A service opening in the back of a moulded robot body needs a cover that a technician takes off to reach fuses and a circuit board. Measured from the opening's middle, on the plane of two frame uprights behind it, the uprights take M4 slot nuts at x = ±142 mm; the opening is 310 × 136 mm with 10 mm corners near that plane and widens outward by 2° a side, with a ledge 3 mm wide and 2.7 mm below the skin. The skin leans in by 2° upward and lies 57 mm out from the plane at the middle but only 27 mm at the nuts (in plan, at the opening's middle height, it is an arc of 366 mm radius as far as x = ±119 mm, and runs on smoothly in arcs of 136 mm), the cover must lie flush with it, it sees only hands and cleaning cloths, and 2,000 are made a year.

The cover continues a skin curved in plan, so I mould it in ABS, 2.5 mm thick. In the 2.7 mm step that leaves 0.2 mm underneath. Its rim keeps 0.4 mm all round and follows the 2° flare, which is also its draft.

The screws must reach uprights 27 mm below the skin. Two hollow cups, 13 mm across at the foot, grow inward from the cover to meet them. The screw heads sit at the bottom of 9 mm bores, out of sight from the side.

Each cup's floor is 3 mm thick with a 6.2 mm hole for a flanged metal bush. The bush stands on the upright and carries the screw's force, so the plastic doesn't creep and loosen it. The bush's 6 mm sleeve has 0.2 mm of play and its flange is on the inner side, so a loose bush could drop inward among the fuses once the screw is out. I therefore have each bush bonded in with a little epoxy round its sleeve, which sets before the cover is fitted. The epoxy stays off the bush's ends and out of its bore, so the screw still clamps metal on metal. The cup ends 1 mm short of the upright to leave room for the flange. The slot nuts slide, so the cover settles to the opening's height before it is tightened.

CAD program (build123d, mm):

```python
"""Rear hatch. Covers the fuses, the battery's plug and the main board. Its nuts slide in the uprights, so that it finds its place in the shell.
The origin is on the floor under the robot's middle, with Y to the rear and Z up; the opening's middle on the uprights' plane is at (0, 194, 388)."""

import functools
import math
from build123d import *

BODY_PLAN = (235, 255, 410, 370, 140)
WALL, SEAM = 3, 0.4
PAN_Z = 277
PAN_TOP = 296
LEAN = 2  # the body narrows upward by this angle a side
SHOULDER_Z, CREST_Z, CREST_OUT = 880, 905, -45.5
HATCH_Z = 388
HATCH_W = 310
HATCH_H = 136
HATCH_T = 2.5
PROFILE = 20
SHORT_UPRIGHTS = [(x, y) for x in (-142, 142) for y in (-184, 184)]
LIMITERS = {3: (5, 7), 4: (6, 9)}
LIMITER_FLANGE = 1
LIMITER_HOLE = {size: sleeve + 0.2 for size, (sleeve, _) in LIMITERS.items()}
CUT = Mode.SUBTRACT


def tan(degrees):
    return math.tan(math.radians(degrees))


def astern(y, z=0, x=0):
    return Plane((x, y, z), (-1, 0, 0), (0, 1, 0))


def contour(corners, closed=True):
    """Lines through corners (u, v); a corner (u, v, r) is rounded."""
    points, runs = [Vector(c[:2]) for c in corners], []
    for k, (corner, p) in enumerate(zip(corners, points)):
        if len(corner) < 3:
            runs.append([p])
            continue
        a, b = (points[k - 1] - p).normalized(), (points[(k + 1) % len(points)] - p).normalized()
        half = math.acos(a.dot(b)) / 2
        reach, rise = corner[2] / math.tan(half), corner[2] / math.sin(half) - corner[2]
        runs.append([p + a * reach, p + (a + b).normalized() * rise, p + b * reach])
    found = []
    for k, run in enumerate(runs):
        if len(run) == 3:
            found.append(Edge.make_three_point_arc(*run))
        if (closed or k + 1 < len(runs)) and (run[-1] - runs[(k + 1) % len(runs)][0]).length > 1e-6:
            found.append(Edge.make_line(run[-1], runs[(k + 1) % len(runs)][0]))
    return found


def inset(profile, wall):
    """The profile a wall further in."""
    points = [Vector(c[:2]) for c in profile]
    inward = [Vector(0, 0, 1).cross(b - a).normalized() for a, b in zip(points, points[1:])]
    moved = []
    for corner, p, m, n in zip(profile, points, inward[:1] + inward, inward + inward[-1:]):
        q = p + (m + n) * (wall / (1 + m.dot(n)))
        moved.append((q.X, q.Y, *[r - math.copysign(1, m.cross(n).Z) * wall for r in corner[2:]]))
    return moved


def plan_arcs(plan):
    """The eight tangent arcs of a plan: centre, radius, first angle, last angle."""
    half_w, half_l, side_r, end_r, corner_r = plan
    side, end = Vector(half_w - side_r, 0), Vector(0, half_l - end_r)
    span, way = (end - side).length, (end - side).normalized()
    along = ((side_r - corner_r) ** 2 - (end_r - corner_r) ** 2 + span ** 2) / (2 * span)
    corner = side + way * along + Vector(-way.Y, way.X) * math.sqrt((side_r - corner_r) ** 2 - along ** 2)
    a, b = (math.degrees(math.atan2((corner - c).Y, (corner - c).X)) for c in (side, end))
    half = [(side, side_r, -a, a), (corner, corner_r, a, b), (end, end_r, b, 180 - b), (Vector(-corner.X, corner.Y), corner_r, 180 - b, 180 - a)]
    return half + [(-c, r, first + 180, last + 180) for c, r, first, last in half]


def plan_face(out, plan=BODY_PLAN):
    return Face(Wire([Edge.make_circle(r + out, Plane(c), first, last) for c, r, first, last in plan_arcs(plan)]))


def skin(profile, plan=BODY_PLAN, ring=False):
    """A profile of (out, z) carried round the plan: a full body, or a ring if the profile is a closed section."""
    walls = []
    for centre, radius, first, last in plan_arcs(plan):
        way = Vector(1, 0).rotate(Axis.Z, first)
        section = Plane(centre + way * radius, way, way.cross(Vector(0, 0, 1)))
        walls += [Face.revolve(section * edge, last - first, Axis(centre, (0, 0, 1))) for edge in contour(profile, ring)]
    lids = [] if ring else [Pos(0, 0, z) * plan_face(out, plan) for out, z in (profile[0], profile[-1])]
    return Solid(Shell(Face.sew_faces(walls + lids)[0])).fix()


def flared(plane, width, height, radius, depth, draft):
    """A rounded pad that widens by the draft angle as it leaves the plane."""
    with BuildPart() as pad:
        with BuildSketch(plane):
            RectangleRounded(width, height, radius)
        extrude(amount=depth, taper=-draft)
    return pad.part


def cone(plane, diameter, depth, draft):
    return Solid.make_cone(diameter / 2, diameter / 2 + depth * tan(draft), depth, plane)


HATCH_SEATS = [astern(y + PROFILE / 2 + LIMITER_FLANGE, HATCH_Z, x) for x, y in SHORT_UPRIGHTS if y > 0]


def body_out(z):
    return -(z - PAN_Z) * tan(LEAN)


BODY_PROFILE = [(body_out(PAN_TOP), PAN_TOP), (body_out(SHOULDER_Z), SHOULDER_Z, 50), (-34, CREST_Z - 2, 20), (CREST_OUT, CREST_Z)]


@functools.cache
def body_form(depth=0):
    """All that lies deeper than depth under the body's skin."""
    return skin(inset(BODY_PROFILE, depth))


def hatch_opening(gap=0):
    return flared(astern(HATCH_SEATS[0].origin.Y, HATCH_Z), HATCH_W - 2 * gap, HATCH_H - 2 * gap, 10 - gap, 65, 2)


with BuildPart() as hatch:
    add(hatch_opening(SEAM) & body_form())
    add(body_form(HATCH_T), mode=CUT)
    for seat in HATCH_SEATS:
        add(cone(seat, 13, 40, 1) & body_form(HATCH_T / 2))
        add([cone(seat.offset(WALL), 9, 40, 1), Solid.make_cylinder(LIMITER_HOLE[4] / 2, WALL, seat)], mode=CUT)  # the bush is bonded into this hole with epoxy

result = hatch.part
```
